- Front end of a small weatherproof camera pod. It holds the infrared window and closes the tube.
- Datum: the cap's seating plane, in the middle of the tube's section.
- Tube: 81 wide × 88 high outside, 9 mm corners; 72 × 82 mm inside, with a web in each corner round a tie rod, 7.5 wide × 9 high, its inner corner rounded by 4 mm.
- A 1 mm rubber gasket lies between. Four M4 rods at ±33 across and ±36.5 up pull the cap on with about 300 N each; their nuts are at the tube's far end.
- Window: brittle infrared glass, 39 mm across, 2 mm thick, bonded in. The lens looks out 4 mm below the middle, and its 36 mm barrel ends 4 mm behind the seating plane.
- Rain, jets, dust, -20 to 50 °C, and wiping by hand.
- 100 a year.

Since the rods are tightened from the far end, the cap can have blind threads and no screw hole in its weather face. That fixes the thickness: 10 mm holds 6.6 mm of M4 thread plus the drill's run-out and still leaves over 1.5 mm of metal in front. The point of a common 118 degree drill takes another 1 mm in the middle of each hole, so about 0.65 mm is left there, and the face stays closed.

I mill it from 6061 plate in two set-ups and powder coat it, with the threads, the spigot and the window's seat masked: the glass has only 0.1 mm of play a side, and a coat of 0.06 to 0.1 mm would take most or all of it. The outline repeats the tube's. A 2 mm spigot with 0.2 mm play a side centres it, and its corners are cut off by 14.5 mm to pass the tube's webs.

The window's seat is 39.2 mm wide and 4 mm deep, so the 2 mm glass lies 2 mm below the face, where a knock or a flat tool meets metal first. A 35 mm hole behind it leaves a ledge of about 2 mm for the bond. The mouth opens at 45 degrees to 43.2 mm, which keeps the recess's wall out of the view and lets a cloth reach the rim. The spigot ends 2 mm short of the lens.

CAD program (FreeCAD, mm):

```python
"""Thermal cap. The seating plane is z = 0; z points forward, out of the weather face, and y is up, so LENS_Z is a height along y."""

import FreeCAD as App
import Part
from FreeCAD import Vector

PITCH = {3: 0.5, 4: 0.7, 5: 0.8, 6: 1.0, 8: 1.25}
LEAD_IN = 0.5
POD = (81, 88)
POD_R = 9
POD_CAP_T = 10
POD_ROOM = (72, 82)
POD_TIES = (66, 73)
POD_SPIGOT = 2
TIE_DEPTH = 6.6
LENS_Z = -4
THERMAL_WINDOW = 39
PANE_T = 2
Z = Vector(0, 0, 1)


def grid(a, b):
    return [(x * a / 2, y * b / 2) for x in (-1, 1) for y in (-1, 1)]


def slab(length, width, r, height):
    box = Part.makeBox(length, width, height, Vector(-length / 2, -width / 2, 0))
    corners = [e for e in box.Edges if abs(e.CenterOfMass.z - height / 2) < 0.01]
    return box.makeFillet(r, corners)


def bore(d, depth, point, normal):
    return Part.makeCylinder(d / 2, depth, point, -normal)


def bevel(d, point, normal, size=LEAD_IN):
    """A 45 degree mouth on a hole."""
    return Part.makeCone(d / 2 + size, d / 2, size, point, -normal)


def tapped(m, depth, point, normal):
    """A blind thread, with the tap drill's run-out under it."""
    return [
        bore(m, depth, point, normal),
        bore(m - PITCH[m], depth + 2.5 * PITCH[m], point, normal),
    ]


def cap_blank():
    """An end cap along z: its spigot below z = 0, its face at POD_CAP_T."""
    cap = slab(*POD, POD_R, POD_CAP_T)
    rim = [e for e in cap.Edges if e.CenterOfMass.z > POD_CAP_T - 0.01]
    cap = cap.makeChamfer(1, rim)
    x, y = (POD_ROOM[0] - 0.4) / 2, (POD_ROOM[1] - 0.4) / 2
    c = 14.5
    outline = [
        (x, y - c), (x - c, y), (c - x, y), (-x, y - c),
        (-x, c - y), (c - x, -y), (x - c, -y), (x, c - y),
    ]
    points = [Vector(px, py, 0) for px, py in outline]
    spigot = Part.Face(Part.makePolygon(points + points[:1]))
    return cap.fuse(spigot.extrude(Vector(0, 0, -POD_SPIGOT))).removeSplitter()


def window_seat(d, depth, point, normal, clear=None):
    return [
        bore(d + 0.2, depth, point, normal),
        bore(clear or d - 4, POD_CAP_T + POD_SPIGOT, point, normal),
    ]


def tie_threads():
    tools = []
    for x, y in grid(*POD_TIES):
        tools += tapped(4, TIE_DEPTH, Vector(x, y, 0), -Z)
    return tools


window = Vector(0, LENS_Z, POD_CAP_T)
tools = window_seat(THERMAL_WINDOW, PANE_T + 2, window, Z)
tools.append(bevel(THERMAL_WINDOW + 0.2, window, Z, 2))
tools += tie_threads()

cap = cap_blank()
for tool in tools:
    cap = cap.cut(tool)

result = cap.removeSplitter()
Part.show(result)
```
